On the hood of a toy bulldozer stands an imitation exhaust with a silencer and a bent pipe. It plugs into a round hole, 5.68 mm across, in a level ABS wall 2 mm thick. Taking the hole's axis at the wall's top as datum, the cab's rear wall rises 6 mm ahead, and a box on the cab overhangs from 20 mm up, reaching to 3 mm ahead of the axis. From 4 mm behind the axis the wall slopes down to the rear at 23°. The pipe's mouth should point up and to the rear. Children will knock it and pull at it, indoors, and it must not come off as a loose small part. The maker needs 60,000 a year.

It has to look like a pipe and stay on, so I make it in one piece of black ABS, which can be solvent-bonded to the ABS hood. A 5.6 mm spigot, 0.08 mm under the hole, passes through the wall and 0.5 mm beyond, so the bond has the wall's full depth.

The silencer is 8.6 mm across and 8 mm high, which leaves 1.7 mm to the cab and a shoulder all round the hole. At the rear its foot overhangs the slope by 0.3 mm, and a gap of 0.13 mm shows under its edge. The pipe is solid, 4.6 mm thick, since a thinner one would snap sooner when pulled. It bends rearward and ends about 19 mm up, below the overhang.

The mould splits along the plane of the bend, so both halves draw off the curve. A slide enters through the foot and hollows spigot and silencer to 2 mm below the top. Without it the 8.6 mm lump would sink as it cools.

The model, in FreeCAD:

```python
"""Exhaust."""

import FreeCAD as App
import Part
from FreeCAD import Vector
import math

WALL = 2  # the hood's wall, and the silencer's top
DRAFT = 1
LEAD_IN = 0.3
MUFFLER_D = 8.6
MUFFLER_H = 8
STACK_D = 4.6
SPIGOT_D = 5.6
STACK = [(0, MUFFLER_H - 1), (0, 13.5), (4.5, 17)]
BEND_R = 4

# Silencer, rounded at the top
muffler = Part.makeCylinder(MUFFLER_D / 2, MUFFLER_H)
muffler = muffler.makeFillet(1.5, [e for e in muffler.Edges if e.CenterOfMass.z > MUFFLER_H - 0.01])

# Stack: a straight pipe, a bend and a slanted pipe
start, corner, end = [Vector(x, 0, z) for x, z in STACK]
slant = end - corner
turn = math.atan2(slant.x, slant.z)
setback = BEND_R * math.tan(turn / 2)
rise = corner.z - setback - start.z
pivot = Vector(BEND_R, 0, corner.z - setback)

disc = Part.Face(Part.Wire(Part.makeCircle(STACK_D / 2, start)))
upright = disc.extrude(Vector(0, 0, rise))
disc = disc.translated(Vector(0, 0, rise))
bend = disc.revolve(pivot, Vector(0, 1, 0), math.degrees(turn))
disc = disc.rotated(pivot, Vector(0, 1, 0), math.degrees(turn))
outlet = disc.extrude(slant * ((slant.Length - setback) / slant.Length))

# Spigot, chamfered at the bottom
bottom = -WALL - 0.5
spigot = Part.makeCylinder(SPIGOT_D / 2, -bottom, Vector(0, 0, bottom))
spigot = spigot.makeChamfer(LEAD_IN, [e for e in spigot.Edges if e.CenterOfMass.z < bottom + 0.01])

exhaust = muffler.multiFuse([upright, bend, outlet, spigot]).removeSplitter()

# Drafted bore, narrower toward the top
depth = MUFFLER_H - WALL - bottom
bore_r = SPIGOT_D / 2 - 1
bore = Part.makeCone(bore_r, bore_r - depth * math.tan(math.radians(DRAFT)), depth, Vector(0, 0, bottom))

result = exhaust.cut(bore)
Part.show(result)
```
